This removable leg holds up the right-hand corners of a cabinet. The same piece serves front and rear, turned a quarter turn. Measure from the cabinet's vertical corner edge, at its underside.

1. The front face has M6 threaded holes 17 mm in from the corner, 26 and 394 mm up. The side face has one, 17 mm in and 127 mm up.
2. The table top rests on the cabinet at 445 mm up and overhangs the corner by 27 mm both ways.
3. At the front corner, strips on both faces, 12 mm proud, start 37 mm from the edge. The leg closes up to them.
4. The floor is 325 mm down. A bought glide, 4 mm high with a 3 x 18 mm screw stem, goes under the foot.
5. Loads at the foot: 380 N down and 115 N sideways.
6. The buyer fits the leg with one key. Visible wood grain is wanted.
7. Quantity: 800 a year.

The sideways load makes about 40 Nm at the lower bolt, so the leg should use the whole height of the cabinet. An L-section that wraps the corner does this: its two front bolts are 368 mm apart, and the upper one takes only about 110 N.

The leg is spruce, moulded to the L and crosscut, with the grain along it. The wings are 52 mm wide and 15 thick, so they reach the strips. With the bolt hole taken out, bending gives 6.4 MPa. The top end is level with the cabinet's, so the table top bears on it directly.

Bolt holes are 7 mm, which gives an M6 bolt some room in a hand-fitted joint. The router tapers both wings from 52 to 40 mm over the last 120 mm. The glide's pilot is 10 mm in from both outer faces, where the wings join and the wood is thickest.

The model, in OpenSCAD:

```openscad
// Right leg. L-section; origin on the outer corner, level with the case's underside.

$fn = 96;

HEIGHT = 800;
TOP_T = 30;
EASE = 2;
LEG_W = 52;
LEG_T = 15;
FOOT_W = 40;
TAPER_H = 120;
TOE_R = 5;
GLIDE_H = 4;
GLIDE_INSET = 10;
GLIDE_SCREW = 3;
GLIDE_SCREW_L = 18;
BOLT_INSET = 32;
BOLT_HOLE = 7;
BOLT_PAIR_H = [26, 394];  // above the case's underside
BOLT_SINGLE_H = 127;
PILOT = [[3, 2], [3.5, 2.3], [4, 2.6]];  // by wood screw size
CASE_Z = 325;
CASE_TOP = HEIGHT - TOP_T;
CASE_H = CASE_TOP - CASE_Z;

foot = GLIDE_H - CASE_Z;
eps = 0.1;

// L-section, eased on the outer corner and the outer edge of each wing
module section() {
    difference() {
        offset(r = EASE) offset(delta = -EASE)
            translate([-LEG_W, 0]) square(LEG_W);
        translate([-LEG_W - eps, LEG_T])
            square(LEG_W - LEG_T + eps);
    }
}

// Waste outside a wing's taper and rounded toe; x runs out along the wing, y up
module taper_profile() {
    lean = atan((LEG_W - FOOT_W) / TAPER_H);
    toe_x = FOOT_W - TOE_R / tan((90 + lean) / 2);
    steps = 24;
    polygon(concat(
        [for (i = [0:steps])
            let (a = -90 + (90 - lean) * i / steps)
            [toe_x + TOE_R * cos(a), foot + TOE_R + TOE_R * sin(a)]],
        [
            [LEG_W + eps, foot + TAPER_H + eps * TAPER_H / (LEG_W - FOOT_W)],
            [LEG_W + eps, foot - eps],
            [toe_x, foot - eps]
        ]
    ));
}

module taper() {
    rotate([90, 0, 0])
        linear_extrude(height = 2 * (LEG_T + eps), center = true)
            taper_profile();
}

module bolt_hole() {
    rotate([90, 0, 0])
        cylinder(d = BOLT_HOLE, h = 2 * (LEG_T + eps), center = true);
}

module leg() {
    difference() {
        translate([0, 0, foot])
            linear_extrude(height = CASE_H - foot) section();
        for (a = [90, 180]) rotate([0, 0, a]) taper();
    }
}

module bolt_pair() {
    for (z = BOLT_PAIR_H)
        translate([-BOLT_INSET, 0, z]) bolt_hole();
}

module bolt_single() {
    translate([0, BOLT_INSET, BOLT_SINGLE_H])
        rotate([0, 0, 90]) bolt_hole();
}

module glide_pilot() {
    translate([-GLIDE_INSET, GLIDE_INSET, foot - eps])
        cylinder(d = lookup(GLIDE_SCREW, PILOT), h = GLIDE_SCREW_L + 1 + eps);
}

difference() {
    leg();
    bolt_pair();
    bolt_single();
    glide_pilot();
}
```
